Please design the floor plate for the first cabinet of a film coater, 6 a year.

Datum: front left corner of the base, on its top face; x to the right, y to the rear. The base is 1530 x 900, of painted 50 mm square steel tube along all four edges, with one more tube across it at x 740 to 790. Frame rails 30 wide stand on the front, rear and left edges. The next cabinet's floor starts at x 1536.

An upright steel plate stands on the floor at y 465 to 490, from x 31 to the right end. Two steel braces, 20 thick, prop it from y 490 to 790, at x 220 and 1330. Allow 9 kN on the plate's line and 450 N m of tilting, shared by the braces. Indoor use; solvent may drip.

The floor closes the base and ties the braces to it. It is mild steel like the tubes, so everything welds together, and a laser-cut blank needs no further forming.

The blank is 1488 x 828 x 8. It stops 6 mm short of the rails on three sides, which leaves a land for the weld. On the right it ends at x 1524, 12 mm from the next floor.

The upright plate crosses three tubes, so its 9 kN goes straight down through the floor. The braces stand between tubes and do bend it. Each takes 225 N m over 300 mm, or 750 N at its heel. A strip 100 wide, spanning 690 between tubes, then sees 96 N m and 90 N/mm² at 8 thick. S235 yields at 235. Corners are rounded to 5.

The part in build123d (millimetres):

```python
"""Deck 1530. Between the frame rails, with a land for the weld; on the right it stops 12 short of the next cabinet's.

The origin is the middle of the base's top face, at x 765 and y 450 from the brief's datum.
"""

from build123d import *

CABINET_L = (1530, 1550, 1550, 1730)
DEPTH = 900
DECK_T = 8
WELD_LAND = 6
PROFILE = 30
X, Y, Z = Vector(1, 0, 0), Vector(0, 1, 0), Vector(0, 0, 1)


def rect(u0, u1, v0, v1, radius=0):
    with BuildSketch(mode=Mode.PRIVATE) as sketch:
        with Locations(((u0 + u1) / 2, (v0 + v1) / 2)):
            if radius:
                RectangleRounded(abs(u1 - u0), abs(v1 - v0), radius)
            else:
                Rectangle(abs(u1 - u0), abs(v1 - v0))
    return sketch.sketch


def across(axis):
    return Plane.YZ if axis == X else Plane.XZ if axis == Y else Plane.XY


def prism(axis, sketch, start, end, mode=Mode.ADD):
    """Extrudes a sketch along an axis."""
    extrude(sketch.moved(Pos(axis * min(start, end)) * across(axis).location), abs(end - start), dir=axis, mode=mode)


i = 0

end, side = CABINET_L[i] / 2 - WELD_LAND, DEPTH / 2 - PROFILE - WELD_LAND
with BuildPart() as deck:
    prism(Z, rect(PROFILE * (i == 0) - end, end - PROFILE * (i == 3), -side, side, 5), 0, DECK_T)

result = deck.part
```
